Cold R134a vapour, 14 g/s at 0.022 g/cm³ with some oil, returns from a fixed evaporator to a compressor that shakes at 47.5 Hz and can shift 1 mm sideways on its mounts. Measured from where the pipe's axis crosses the rear face of the duct's front wall, the evaporator's 7.94 mm elbow ends 26 mm behind, pointing forward, and needs 10 mm of lap; a ledge 54 mm below has a 24 mm opening centred 25 mm in front; a fixed clip can hold the pipe below it at 80 mm down; the suction line's downward mouth, 9.71 mm in bore, is 42 mm left, 35 mm behind and 256 mm down, also with 10 mm of lap; the chassis, which forms the duct's sides, has a lip whose front lies in the plane of the wall's rear face and whose edge runs down to the base 8 mm to the right; and the base is 424 mm down. Allow for 5 mm of foam, a front-facing service valve on a 24 mm saddle with a 4 mm port, a rubber mass 50 mm long near the compressor's end, and 14 bar; 2,000 a year.

The suction line opens downward, so the pipe must pass below it and come up from underneath. I use that detour as a spring: the pipe drops to 361 mm below the datum, crosses back at a slant and rises 115 mm. Between clip and foot, 281 mm of tube can flex, which keeps the compressor's movement off the evaporator's joint.

Oil must not settle in this low loop. In soft copper tube of 9.53 × 0.7 mm the vapour moves at 14 / 0.022 / 0.52 cm² = 1,220 cm/s, or 12 m/s, which should carry the oil up. The same tube slips over the elbow and into the suction line, so both joints need no fitting.

Three bends of 16 mm radius shape it. The first starts 9 mm in front of the wall's rear face, so the tube is straight where it is sealed. The riser keeps 89 mm of straight tube below the suction line, enough for the rubber mass. The valve's 4 mm hole is drilled in the front of the long leg, on straight tube.

CAD program (CadQuery, mm):

```python
"""Return pipe. The origin is the centre of its end on the elbow, 36 mm behind the brief's datum; x points right, y back and z up."""

import cadquery as cq

HEAVY = 1.52
GRILLE_Z = 595
RAIL_DEPTH = 180
TUBE_PITCH = 25
TUBE_ROW = 21.65
TUBES = 12
FIN_PITCH = 2
FINS = 88
PACK_L = FINS * FIN_PITCH
COIL_HALF = PACK_L + 0.5
TUBE_END = COIL_HALF + 13.5
CUP_L = 7
CONDENSER = dict(at=cq.Vector(0, -RAIL_DEPTH, GRILLE_Z), first=43)
EVAPORATOR = dict(at=cq.Vector(-10, -HEAVY, 590), first=37)
GAS_TUBE = (9.525, 0.7, 16)
LAP = 10
DUCT_PIPE_X = 202
HOT_PIPE_X = 217
RETURN_DEPTH, RETURN_RISER_X, RETURN_RISER_DEPTH = 145, 160, 85  # the sleeved loop clears the chassis' lip by 11
LOOP_Z = 85
RISER_Z = 200
VALVE_Z, BRANCH_HOLE = 140, 4


def tube_at(coil, row, k):
    """y and z of a tube in its coil. Row 0 is the rear one, tube 0 the lowest."""
    return -coil["first"] - row * TUBE_ROW, (k - (TUBES - 1) / 2 + (-1) ** row / 4) * TUBE_PITCH


def tube_end(coil, row, k):
    return coil["at"] + cq.Vector(TUBE_END, *tube_at(coil, row, k))


HOT_IN = tube_end(CONDENSER, 0, TUBES - 1)
GAS_OUT = tube_end(EVAPORATOR, 1, 0)
ELBOW_LONG = HOT_PIPE_X - HOT_IN.x + CUP_L
RETURN_ROUTE = [(DUCT_PIPE_X, GAS_OUT.y - ELBOW_LONG + LAP, GAS_OUT.z), (DUCT_PIPE_X, -RETURN_DEPTH, GAS_OUT.z), (DUCT_PIPE_X, -RETURN_DEPTH, LOOP_Z),
                (RETURN_RISER_X, -RETURN_RISER_DEPTH, LOOP_Z), (RETURN_RISER_X, -RETURN_RISER_DEPTH, RISER_Z)]
LOW_VALVE = cq.Vector(DUCT_PIPE_X, -RETURN_DEPTH, VALVE_Z)

d, wall, radius = GAS_TUBE
start = cq.Vector(*RETURN_ROUTE[0])
corners = [cq.Vector(*p) - start for p in RETURN_ROUTE]
path = cq.Wire.makePolygon(corners).fillet(radius)
port = LOW_VALVE - start

pipe = cq.Workplane("XZ").circle(d / 2).circle(d / 2 - wall).sweep(path)
branch = cq.Workplane("XZ", origin=port.toTuple()).circle(BRANCH_HOLE / 2).extrude(d)

result = pipe.cut(branch)
```
